This part closes the front of a 20 mm bore air cylinder and fixes the cylinder to its carrier. Datum: the carrier's rear face, forward positive.

- Carrier: a 12.5 mm web with a 16 H7 hole on the axis. An M14 × 1.5 nut, 12.8 high, tightens on its front at 20 N m. A 4 × 10 pin enters a 4.1 mm hole at (−8.5, −8.5) and stops rotation.
- On the axis: a 6 mm rod, a wrapped bush 6 × 8 × 10, and a rod seal 6 × 10 × 3 with a wiper lip, to be changed from the front.
- Behind: a block with a recess 15 mm wide and 3.2 deep for an O-ring 12 × 1.5.
- Four 3.5 mm tie rods with M3 ends 8 mm long, at ±10.25 mm both ways, 830 N each.
- G1/8 port from below. Air to 7 bar.

Keep within 30 mm square behind the web. We need 300 a year.

I cut it from 28 mm square 6061-T6 bar, turn both ends, then drill and tap on the mill. The nose has a 15.96 mm pilot, 9.5 long, then a 3 mm relief, so the M14 thread starts level with the web's front and the nut clamps the web. The relief is the most stressed ring: 11.7 mm outside, 8 inside, 57 mm². At 20 N m the nut pulls about 7.1 kN, which gives 124 MPa.

The bush sits deep in the nose. The seal's groove is at the tip, behind a 1 mm lip with an 8.2 mm mouth: the bush passes it and the seal snaps in behind it.

The body is 20 mm long, with the port at mid-length between the tie rod threads. At the rear a 2 mm boss leaves 1.2 mm in the recess, squeezing the 1.5 mm cord by 20%. The pin is pressed 5 mm deep.

The part in CadQuery (millimetres):

```python
"""Front head. It seats on the carrier's rear face at z = 0, with its nose toward +z."""

import math
import cadquery as cq

EDGE = 0.4
SMALL_EDGE = 0.3
PILOT_D = 16  # H7, centres the cylinder
PIN_D = 4
PIN_AT = -8.5
PIN_SEAT = 5
PIN_DRILLED = 5.5
HEAD_W, HEAD_R = 28, 0.5
HEAD_L = 20
SLIP = 0.04  # off every pilot
LEAD_IN = 0.5
BOSS_D, BOSS_L = 15, 2  # sits in the recess of the block behind, on an O-ring
PASSAGE_D = 9
HEAD_ROOM = 4
PORT_D = 9.728
PORT_DRILL = 8.8
PORT_TAPPED, PORT_DRILLED = 7, 10.5
NOSE_L = 27
NOSE_PILOT_L = 9.5
NOSE_M = 14
NOSE_RELIEF_D, NOSE_RELIEF_W, NOSE_CHAMFER = 11.7, 3, 1
ROD_BUSH_OD = 8
ROD_BUSH_Z = 11.5
ROD_HOLE_D = 6.4
ROD_CUP = (6, 10, 3)
CUP_PLAY = 0.5  # a groove is this much longer than its cup
NOSE_MOUTH_D, NOSE_LIP = 8.2, 1  # the bush passes this lip; the rod seal snaps in behind it, and is changed from the front
ROD_SEAL_Z, ROD_GROOVE_W = NOSE_L - NOSE_LIP, ROD_CUP[2] + CUP_PLAY
TIE_AT = 10.25
TIES = [(a * TIE_AT, b * TIE_AT) for a in (-1, 1) for b in (-1, 1)]
TIE_SINK_D = 5
TIE_M = 3
TIE_PITCH = 0.5
TIE_TAPPED, TIE_DRILLED = 10.5, 12.5
CONE = math.tan(math.radians(31))  # height of a 118 degree drill point over its radius


def turned(*points):
    """A solid turned about the z axis, from (diameter, z) points."""
    return (
        cq.Workplane("XZ")
        .polyline([(d / 2, z) for d, z in points])
        .close()
        .revolve(360, (0, 0, 0), (0, 1, 0))
    )


def core(d, pitch):
    """The tap drill."""
    return round(d - pitch + 0.01, 1)


# The square body, down from z = 0
body = cq.Workplane("XY").rect(HEAD_W, HEAD_W).extrude(-HEAD_L).edges("|Z").fillet(HEAD_R)

# The pilot that enters the block behind
boss_d, boss_end = BOSS_D - SLIP, -HEAD_L - BOSS_L
boss = turned(
    (0, -HEAD_L),
    (boss_d, -HEAD_L),
    (boss_d, boss_end + EDGE),
    (boss_d - 2 * EDGE, boss_end),
    (0, boss_end),
)

pilot = PILOT_D - SLIP
nose = turned(
    (0, 0),
    (pilot, 0),
    (pilot, NOSE_PILOT_L - LEAD_IN),
    (pilot - 2 * LEAD_IN, NOSE_PILOT_L),
    (NOSE_RELIEF_D, NOSE_PILOT_L),
    (NOSE_RELIEF_D, NOSE_PILOT_L + NOSE_RELIEF_W),
    (NOSE_M, NOSE_PILOT_L + NOSE_RELIEF_W),
    (NOSE_M, NOSE_L - NOSE_CHAMFER),
    (NOSE_M - 2 * NOSE_CHAMFER, NOSE_L),
    (0, NOSE_L),
)

# Mouth, rod seal groove, bush seat, rod hole and passage
bore = turned(
    (0, NOSE_L),
    (NOSE_MOUTH_D + 2 * SMALL_EDGE, NOSE_L),
    (NOSE_MOUTH_D, NOSE_L - SMALL_EDGE),
    (NOSE_MOUTH_D, ROD_SEAL_Z),
    (ROD_CUP[1], ROD_SEAL_Z),
    (ROD_CUP[1], ROD_SEAL_Z - ROD_GROOVE_W),
    (ROD_BUSH_OD + 2 * SMALL_EDGE, ROD_SEAL_Z - ROD_GROOVE_W),
    (ROD_BUSH_OD, ROD_SEAL_Z - ROD_GROOVE_W - SMALL_EDGE),
    (ROD_BUSH_OD, ROD_BUSH_Z),
    (ROD_HOLE_D, ROD_BUSH_Z),
    (ROD_HOLE_D, -HEAD_ROOM),
    (PASSAGE_D, -HEAD_ROOM),
    (PASSAGE_D, -HEAD_L - BOSS_L),
    (0, -HEAD_L - BOSS_L),
)

pin_hole = turned(
    (0, 0),
    (PIN_D + 2 * SMALL_EDGE, 0),
    (PIN_D, -SMALL_EDGE),
    (PIN_D, -PIN_SEAT),
    (PIN_D - 0.2, -PIN_SEAT),
    (PIN_D - 0.2, -PIN_DRILLED),
    (0, -PIN_DRILLED),
).translate((PIN_AT, PIN_AT, 0))

port = (
    turned(
        (0, 0),
        (PORT_D + 2 * EDGE, 0),
        (PORT_D, EDGE),
        (PORT_D, PORT_TAPPED),
        (PORT_DRILL, PORT_TAPPED),
        (PORT_DRILL, PORT_DRILLED),
        (0, PORT_DRILLED + PORT_DRILL / 2 * CONE),
    )
    .rotate((0, 0, 0), (1, 0, 0), -90)
    .translate((0, -HEAD_W / 2, -HEAD_L / 2))  # on the underside
)

# A blind thread with its lead-in and the rest of its core hole
tie_core = core(TIE_M, TIE_PITCH)
tie_hole = turned(
    (0, 0),
    (TIE_SINK_D, 0),
    (TIE_M, (TIE_SINK_D - TIE_M) / 2),
    (TIE_M, TIE_TAPPED),
    (tie_core, TIE_TAPPED),
    (tie_core, TIE_DRILLED),
    (0, TIE_DRILLED + tie_core / 2 * CONE),
)

head = body.union(boss).union(nose).cut(bore).cut(pin_hole).cut(port)
for x, y in TIES:
    head = head.cut(tie_hole.translate((x, y, -HEAD_L)))

result = head
```
